This wheel takes a servo motor's drive into a robot's hollow joint reducer at 4 to 1: its pinion has 28 teeth of module 2.5, 175 mm from the joint axis, and gives up to 41 N m at 3,000 rpm. Measured along the axis from the motor's seat, an 80 × 100 × 10 mm bearing sits at 18 to 28 mm, the pinion's teeth span 30 to 56 mm, and the reducer's input ends in a face at 55 mm with an 87.96 mm pilot, 2.5 mm long, and six M8 threads on 120 mm; a standing 70 mm cable tube passes through the middle, and the housing leaves a 290 mm bore from 28 to 57 mm. It runs in grease, and two joints of each robot use it, which makes 1,200 a year.

Four to one on a 28-tooth pinion means 112 teeth, 280 mm on the pitch circle and 285 mm over the tips. The peak tooth force is 41 × 4/0.14 = 1,170 N, which is light on a 24 mm face. Wear over years of reversing matters more, so the gear is 16MnCr5, hobbed and carburised.

The teeth run from 31 to 55 mm, inside the pinion's width. Inside them the disc is recessed to a 10 mm web, which leaves a rim about 12 mm thick under the teeth and saves inertia on a fast shaft.

An 88 mm recess centres the gear on the reducer's pilot, and six 9 mm holes take the M8 screws. The hub carries the bearing on a ground 80.02 mm seat, tight because the inner ring turns with it. The 74 mm bore clears the standing tube by 2 mm all round.

The part in build123d (millimetres):

```python
"""Main centre gear."""

import math
from types import SimpleNamespace as Sizes
from typing import NamedTuple
from build123d import *

class Holes(NamedTuple):
    """A pattern of holes that enter a face. kind: plain, tapped, reamed, or port (tapped with 1 mm pitch for a plug); head: a counterbore's diameter and depth.

    jig: reamed on the drill press, right down to the drill's point. sink: a 90 degree countersink's diameter.
    """
    face: Plane
    at: list
    d: float
    depth: float
    kind: str = "plain"
    through: bool = False
    head: tuple = (0, 0)
    jig: bool = False
    sink: float = 0


def polar(r, angle):
    return r * math.cos(math.radians(angle)), r * math.sin(math.radians(angle))


def bolt_circle(d, count, start=0):
    return [polar(d / 2, start + 360 * k / count) for k in range(count)]


def top(z):
    return Plane((0, 0, z), (1, 0, 0), (0, 0, 1))


def under(z):
    return Plane((0, 0, z), (1, 0, 0), (0, 0, -1))


LEAD = 0.5  # lead-in chamfer
GRIP = 0.02  # a gear on its seat; a dowel in aluminium; a bearing of 60 mm or more on its hub (m5)
PITCH = {3: 0.5, 4: 0.7, 5: 0.8, 6: 1, 8: 1.25, 10: 1.5, 12: 1.75, 16: 2, 20: 2.5}
TAP_DRILL = {3: 2.5, 4: 3.3, 5: 4.2, 6: 5, 8: 6.8, 10: 8.5, 12: 10.2, 16: 14}
CLEAR = {3: 3.4, 4: 4.5, 5: 5.5, 6: 6.6, 8: 9, 10: 11, 12: 13.5, 16: 17.5}
DRILL_POINT, JIG_POINT = 140, 118  # carbide drills; those of the drill press
BACKLASH = 0.1
BRAKE_PLUG = Sizes(plug=20, pitch=1, reach=52, at=58)
BIG_MOTOR = Sizes(body=174, flange=180, lip=19, spigot=114.3, step=5, circle=200, screw=12, shaft=35, collar=8, tip=39, key=(10, 25), end_screw=10, washer=(44, 3),
                  length=250, cap=22, encoder=84, hood=35, plug=34, pitch=1.5, reach=78, outlet=(0, -1, 0), ring=120, bells=(85, 50), brake=BRAKE_PLUG)
LARGE = Sizes(offset=175, module=2.5, wheel=112, pinion=28, teeth=(31, 55), web=10, rim=250, pocket=290, well=82, floor=28, seat=68,  # J1, inside
              seal=(70, 90, 10), bearing=(80, 100, 10), mouth=80, bore=62, case=347, case_end=106, barrel=284, carrier=240, output=160, tube_flange=112,
              sleeve=(74, 102, 140), case_bolts=(318, 8, 16), carrier_bolts=(200, 12, 12), gear_bolts=(120, 6, 8), hub=56, motor=BIG_MOTOR, ratio=35)


def outline(points, plane=Plane.XY):
    """A closed outline through (x, y) or (x, y, corner radius), on a plane."""
    if sum(a[0] * b[1] - b[0] * a[1] for a, b in zip(points, [*points[1:], points[0]])) < 0:
        points = points[::-1]
    face = Face(Wire.make_polygon([(p[0], p[1], 0) for p in points]))
    for x, y, *radius in points:
        if radius and radius[0] > 0:
            face = face.fillet_2d(radius[0], [min(face.vertices(), key=lambda v: math.hypot(v.X - x, v.Y - y))])
    return plane.location * face


def turned(profile, place=Location(), mode=Mode.ADD):
    """Revolves a profile of (radius, z) about the z axis of a place."""
    plane = Plane(place)
    return revolve(outline(profile, Plane(place * Plane.XZ.location)), Axis(plane.origin, plane.z_dir), mode=mode)


def stepped(steps, inside=False, lead=LEAD):
    """The profile of a shaft or a bore from z, diameter, z, diameter ... z, with a lead-in on each edge that stands out."""
    zs, radii, way = steps[::2], [d / 2 for d in steps[1::2]], -1 if inside else 1
    points = []
    for k, r in enumerate(radii):
        opens = k == 0 or way * (r - radii[k - 1]) > lead
        closes = k == len(radii) - 1 or way * (r - radii[k + 1]) > lead
        points += [(r - way * lead, zs[k]), (r, zs[k] + lead)] if opens and r else [(r, zs[k])]
        points += [(r, zs[k + 1] - lead), (r - way * lead, zs[k + 1])] if closes and r else [(r, zs[k + 1])]
    return points


def band(inner, outer, low, high):
    return [(inner / 2, low), (outer / 2, low), (outer / 2, high), (inner / 2, high)]


def drill(*patterns):
    """Cuts patterns of holes. Threads are drawn at their major diameter; blind holes end in the drill's point."""
    for holes in patterns:
        r, low, (head, sunk) = holes.d / 2, -holes.depth, holes.head
        mouth = [(0, 3), (head / 2, 3), (head / 2, -sunk), (r, -sunk)] if head else [(0, 0.5), (r, 0.5)]
        if holes.sink:
            mouth = [(0, 0.5), (holes.sink / 2 + 0.5, 0.5), (r, r - holes.sink / 2)]
        if holes.through:
            end = [(r, low - 0.5), (0, low - 0.5)]
        elif holes.kind == "plain" or holes.jig:
            end = [(r, low), (0, low - r / math.tan(math.radians(JIG_POINT / 2)))]
        else:
            core, past = (TAP_DRILL[holes.d] / 2, 2 * PITCH[holes.d]) if holes.kind == "tapped" else (r - 0.5, 2) if holes.kind == "port" else (r - 0.1, 1)
            end = [(r, low), (core, low), (core, low - past), (0, low - past - core / math.tan(math.radians(DRILL_POINT / 2)))]
        cutter = Solid.revolve(outline(mouth + end, Plane.XZ), 360, Axis.Z)
        add([holes.face.location * Pos(*at) * cutter for at in holes.at], mode=Mode.SUBTRACT)


def lathe(outside, inside=None):
    """A turned body from the steps of its outside and of its bore."""
    turned(stepped(outside) + (stepped(inside, True) if inside else [(0, outside[0]), (0, outside[-1])])[::-1])


def half_tooth(module, teeth, r):
    """Half the angle that an involute tooth of 20 degrees takes up at a radius."""
    pitch, pressure = module * teeth / 2, math.radians(20)
    roll = math.acos(min(pitch * math.cos(pressure) / r, 1))
    return math.degrees((math.pi * module / 2 - BACKLASH) / (2 * pitch) + math.tan(pressure) - pressure - math.tan(roll) + roll)


def tip_d(module, teeth):
    return module * (teeth + 2)


def cut_teeth(module, teeth, low, high):
    """Cuts the gaps of a spur gear; a tooth is left on +x."""
    root, tip = module * (teeth / 2 - 1.25), module * (teeth / 2 + 1.1)
    foot = max(root, module * teeth / 2 * math.cos(math.radians(20)))
    radii = (foot, (2 * foot + tip) / 3, tip)
    left = [polar(r, half_tooth(module, teeth, r)) for r in radii]
    right = [polar(r, 360 / teeth - half_tooth(module, teeth, r)) for r in radii]
    floor = [polar(root, a) for a in (360 / teeth - half_tooth(module, teeth, foot), half_tooth(module, teeth, foot))] if foot > root else []
    with BuildSketch(top(low)) as gap:
        with BuildLine():
            ThreePointArc(*left)
            Line(left[-1], right[-1])
            ThreePointArc(*right)
            Polyline(right[0], *floor, left[0])
        make_face()
    extrude([Rot(0, 0, 360 * k / teeth) * gap.sketch.face() for k in range(teeth)], high - low, dir=(0, 0, 1), mode=Mode.SUBTRACT)


def gear_bolts(j):
    circle, count, d = j.gear_bolts
    return Holes(under(j.teeth[1] - j.web), bolt_circle(circle, count), CLEAR[d], j.web, through=True)


def bearing_start(j):
    return j.floor - j.bearing[2]


def centre_gear_steps(j):
    low, high = j.teeth
    return ((bearing_start(j), j.bearing[0] + GRIP, j.floor, j.bearing[0] + 6, low, tip_d(j.module, j.wheel), high),
            (bearing_start(j), j.sleeve[0], high - 3, j.sleeve[0] + 14, high))


j = LARGE

with BuildPart() as gear:
    lathe(*centre_gear_steps(j))
    turned(band(j.bearing[0] + 12, j.rim, j.teeth[0], j.teeth[1] - j.web), mode=Mode.SUBTRACT)
    drill(gear_bolts(j))
    cut_teeth(j.module, j.wheel, *j.teeth)

result = gear.part
```
